A channel-shaped post, 70 mm wide and 45 mm deep, holds the fixed end of a cable chain beside a robot's turning column. On the turntable, 735 mm across, take y outward from the slew axis and x across it: the post covers x = −18 to 27 mm and y = 310 to 380 mm, so it overhangs the rim and needs a foot that is held farther in. Screw heads stand at x = ±52 mm, y = 298 mm, 18 mm across; the column's own foot ends at y = 165 mm, and a fixed stop comes within 401 mm of the axis. The chain and its cables weigh about 10 kg, and a fitter may pull with 100 N at 1,260 mm above the turntable. Yearly need: 150.

The foot is a short bracket that carries the post out over the rim. It is a flat laser-cut plate of S235, to which the post is welded.

Its width of 76 mm fits between the two screw heads with about 5 mm on each side. It runs from y = 197 to 386 mm, which leaves 6 mm outside the post for a weld. Its outer corners are 388 mm from the axis and pass the fixed stop by 13 mm.

Four 9 mm holes for M8 screws lie at x = ±22 mm and y = 215 and 255 mm, well inside the rim. The plate bends most at the outer pair, when the fitter pulls toward the column and its outer end lifts off the turntable: 100 N × 1.26 m less 9 N m from the chain's weight makes about 117 N m. With 9.53 mm of thickness and 58 mm of width left beside the holes, that is about 133 MPa. A 6.35 mm plate would reach 300 MPa and yield.

The model, in FreeCAD:

```python
"""Post foot. The origin lies on the turntable's top, 345 mm out from the slew axis."""

import FreeCAD as App
import Part
from FreeCAD import Vector

PLATE_10 = 9.53
CLEAR = {3: 3.4, 4: 4.5, 5: 5.5, 6: 6.6, 8: 9, 10: 11, 12: 13.5, 14: 15.5, 16: 17.5}
LOOP_Y = 345
POST_W = 70
POST_SCREWS = [(x, y) for x in (-22, 22) for y in (215, 255)]

y0 = POST_SCREWS[0][1] - 18 - LOOP_Y
y1 = POST_W / 2 + 6

foot = Part.makeBox(76, y1 - y0, PLATE_10, Vector(-38, y0, 0))
foot = foot.makeFillet(6, [e for e in foot.Edges if e.BoundBox.ZLength > PLATE_10 / 2])

holes = [Part.makeCylinder(CLEAR[8] / 2, PLATE_10, Vector(x, y - LOOP_Y, 0)) for x, y in POST_SCREWS]
foot = foot.cut(holes)

result = foot
Part.show(result)
```
